A toy raptor's snout, split lengthwise by a seam, needs a palate with its upper row of teeth, fitted from below after the snout is closed. From the jaw's hinge, with x along the upper lip and y up, the snout offers a roof at y = 7.8 on the seam, rising 1° to either side, and two 2.5 mm holes through its 1.8 mm wall, on the seam at x = 27 and 45; the lower teeth, when shut, reach y = 6.7 on a curve from 10.3 mm either side at x = 21 to a front at x = 53. The piece fits the small-parts cylinder, so it must stay on under a 70 N pull, it may be held to the right side of the snout only so that the halves can still part, and the maker, who has glue but no welder, needs 200,000 a year.

Glue leaves no screw in the mouth, so I want a broad bonding face and a plastic that takes solvent cement with ABS. PVC does. The palate is a full plate 1.1 mm thick, not a bare rim. About half of its area lies on the right side, some 300 mm², so 70 N means roughly 0.2 MPa if the pull is even over that side. Peeling from one end is harsher and has to be tested.

The left half hangs free, and there the plate is too weak: it doesn't meet the 70 N. That pull at its edge, 12 mm from the seam, bends it with 840 N·mm: 119 MPa even if the plate's whole 35 mm length shares it, where rigid PVC yields near 50. A pull on the rear corner is worse, as only some 12 mm of that length then shares the bend, which makes 347 MPa.

I find no cure within the brief. Between the roof and the tips of the lower teeth there is room for 1.1 mm on the seam and 1.3 mm at the edges, and no more. Inside the lower teeth's curve the plate could grow downward, but its edge lies outside that curve and would still hang by a strip of about 1.3 mm. A pull on the rear corner still puts some 250 MPa on that strip, since a shorter arm also leaves less of the length to share the bend.

So the lead engineer has to choose before the mould is cut. One way is to split the palate along the seam and glue each half to its own side of the snout. Then nothing hangs free and the halves can still part, but the brief must allow glue on the left side, and there are two pieces to mould and place. The other is a roof 2.4 mm higher over a plate of 3.5 mm, which brings the corner down to 34 MPa but changes the snout's lip and tip. I would split it, as that leaves the snout alone. The pull test must take hold of the free left edge too.

The plate's top slopes up 1° from the middle to either side, as the roof does. A flat one would leave a gap of 0.2 mm at the edges, which solvent cement fills poorly.

Two pegs, 2.35 mm at the tip and 2.5 mm long, place it in the seam's holes before the glue sets.

Twenty-eight teeth, up to 2.3 mm high, hang from the plate's underside at y = 6.7, just where the lower teeth arrive. Their curve runs outside the lower one, so the rows pass each other. All taper to blunt ends, and the mould opens straight along y.

Until that choice is made, the model, in build123d, keeps to the brief's roof and to glue on the right side only, with the plate in one piece and 1.1 mm thick, and so it still misses the 70 N:

```python
"""Upper teeth. The palate with its teeth, about the hinge: x along the lip, y up, z across."""

import math
from bisect import bisect
from itertools import accumulate, pairwise
from build123d import *

WALL = 2
RIB_DRAFT = 0.7
UPPER_LIP = 7.8  # the snout's roof on the seam
ROOF_SLOPE = 1  # up from the seam to either side
UPPER_TEETH = ([(22.6, 10.7), (31, 9.4), (40, 8.2), (48, 6.6), (52.5, 4.3), (54.6, 1.8), (54.9, 0)], 14, 2.3)
TOOTH = (1.25, 1)  # half length and half width at the root
TOOTH_SIZES = [(0, 0.85), (0.3, 1), (0.7, 0.75), (1, 0.65)]  # from the back of a row to its front
PALATE, PALATE_PEGS, PALATE_PEG = 1.1, (27, 45), 2.4  # all the room over the lower teeth, and too thin for 70 N on the free left edge


def xyz(place, y=0):
    return [place[0], y, place[1]]


def smooth(knots, rows):
    """A function that runs through the rows at the knots, and never overshoots them."""
    rates = [[(v - u) / (t1 - t0) for u, v in zip(a, b)] for (a, b), (t0, t1) in zip(pairwise(rows), pairwise(knots))]
    slopes = [rates[0], *([2 * p * q / (p + q) if p * q > 0 else 0 for p, q in zip(a, b)] for a, b in pairwise(rates)), rates[-1]]

    def row_at(s):
        k = min(max(bisect(knots, s) - 1, 0), len(rows) - 2)
        h = knots[k + 1] - knots[k]
        t = min(max((s - knots[k]) / h, 0), 1)
        return [(1 + 2 * t) * (1 - t) ** 2 * a + t * (1 - t) ** 2 * h * p + t * t * (3 - 2 * t) * b + t * t * (t - 1) * h * q
                for a, b, p, q in zip(rows[k], rows[k + 1], slopes[k], slopes[k + 1])]

    return row_at


def table(rows):
    return smooth([row[0] for row in rows], [row[1:] for row in rows])


def post(place, d, tip, root, draft=RIB_DRAFT):
    """A round post or hole, d across at its tip, which widens toward its root."""
    wide = d + 2 * abs(root - tip) * math.tan(math.radians(draft))
    plane = Plane(xyz(place, tip), x_dir=(0.6, 0, 0.8), z_dir=(0, root - tip, 0))
    return Solid.make_cone(d / 2, wide / 2, abs(root - tip), plane) if draft else Solid.make_cylinder(d / 2, abs(root - tip), plane)


def teeth(row, gum, way):
    """A horseshoe of teeth that stand on y = gum and point toward way."""
    line, count, high = row
    path = Edge.make_spline([*((u, 0, -w) for u, w in line[:-1]), *((u, 0, w) for u, w in line[::-1])])
    sizes = [table(TOOTH_SIZES)(k / (count - 1))[0] for k in range(count)]
    sizes += sizes[::-1]
    runs, solids = [0, *accumulate((a + b) / 2 for a, b in pairwise(sizes))], []
    for run, size in zip(runs, sizes):
        plane = Plane(path @ (run / runs[-1]) + Vector(0, gum, 0), x_dir=path % (run / runs[-1]), z_dir=(0, way, 0))
        long, wide, tall = TOOTH[0] * size, TOOTH[1] * (1 + 2 * size) / 3, high * (1 + 2 * size) / 3
        solids.append(Solid.make_loft([plane.offset(h) * Wire.make_ellipse(long * f, wide * f) for h, f in ((-0.4, 1), (0.45 * tall, 0.8), (tall, 0.3))]))
    return solids


line = UPPER_TEETH[0]
path = Edge.make_spline([*((u, -w) for u, w in line[:-1]), *line[::-1]])
rim = [path @ (k / 30) + (path % (k / 30)).cross(Vector(0, 0, TOOTH[1] + 0.2)) for k in range(31)]
with BuildPart() as palate:
    with BuildSketch(Plane.XZ.offset(-UPPER_LIP - 0.4)):
        with BuildLine():
            Spline(rim[0] - 2 * (path % 0), *rim, rim[-1] + 2 * (path % 1))
            Line(rim[0] - 2 * (path % 0), rim[-1] + 2 * (path % 1))
        make_face()
    extrude(amount=PALATE + 0.4)
    with BuildSketch(Plane.YZ):  # what lies above the sloping roof
        rise = 30 * math.tan(math.radians(ROOF_SLOPE))
        Polygon((UPPER_LIP, 0), (UPPER_LIP + rise, -30), (UPPER_LIP + rise, 30), align=None)
    extrude(amount=60, both=True, mode=Mode.SUBTRACT)
    add(teeth(UPPER_TEETH, UPPER_LIP - PALATE, -1))
    add([post((u, 0), PALATE_PEG - 0.05, UPPER_LIP + WALL + 0.5, UPPER_LIP - 0.5) for u in PALATE_PEGS])

result = palate.part
```
